Two parallel lift arms need tying into a rigid frame. The member between them also takes the thrust of two hydraulic cylinders.

- The arms' facing walls are 272 mm apart. Each has a flat band 64 mm high to weld to.
- Cylinder centres lie 86 mm either side of the frame's middle, on lugs welded to this member.
- Each cylinder pushes with up to 31 kN. Its line of force passes as much as 62 mm from the member's axis, so it twists as well as bends.
- The frame is welded, then coated.
- Each frame has two such members, one without cylinders; a single design should serve both.
- Yearly need: 800.

Twist calls for a closed section, and lugs weld best to flat faces. A square tube, 60 × 60 × 6 mm in S355, gives both. It sits on the arms' 64 mm flat with 2 mm to spare at each edge.

Each cylinder acts 50 mm from an arm. Taking the ends as free to turn, bending is 31 × 0.05 = 1.55 kN m; divided by 19,300 mm³, that is 80 MPa for a push square to a face. The push slants by up to 28° to the faces, which raises this to 99 MPa near a corner. Twist is 31 × 0.062 = 1.9 kN m, which gives 56 MPa of shear in the 6 mm wall. Together they make about 139 MPa at that corner. The wall is worst off where bending is nil: between lug and arm the push itself adds up to 54 MPa of shear to the twist's 56, and 110 × √3 is about 190 MPa. That is just over half the yield of 355 MPa, which leaves room for the welds.

The tube is sawn square to 272 mm. A 4 mm hole in the middle of one face vents it, since air heated in a sealed tube would blow through the last weld. The hole is clear of both cylinders' lugs.

The part in CadQuery (millimetres):

```python
"""Cross tube."""

import cadquery as cq

INNER_X = 136
CROSS_W = 60
CROSS_WALL = 6
CROSS_R = 10
VENT_D = 4

bore_w = CROSS_W - 2 * CROSS_WALL

bore = (
    cq.Workplane("XY")
    .box(2 * INNER_X, bore_w, bore_w)
    .edges("|X")
    .fillet(CROSS_R - CROSS_WALL)
)

vent = (
    cq.Workplane("XY", origin=(0, 0, CROSS_W / 2 - CROSS_WALL))
    .circle(VENT_D / 2)
    .extrude(CROSS_WALL)
)

tube = (
    cq.Workplane("XY")
    .box(2 * INNER_X, CROSS_W, CROSS_W)
    .edges("|X")
    .fillet(CROSS_R)
    .cut(bore)
    .cut(vent)  # vent for welding
)

result = tube
```
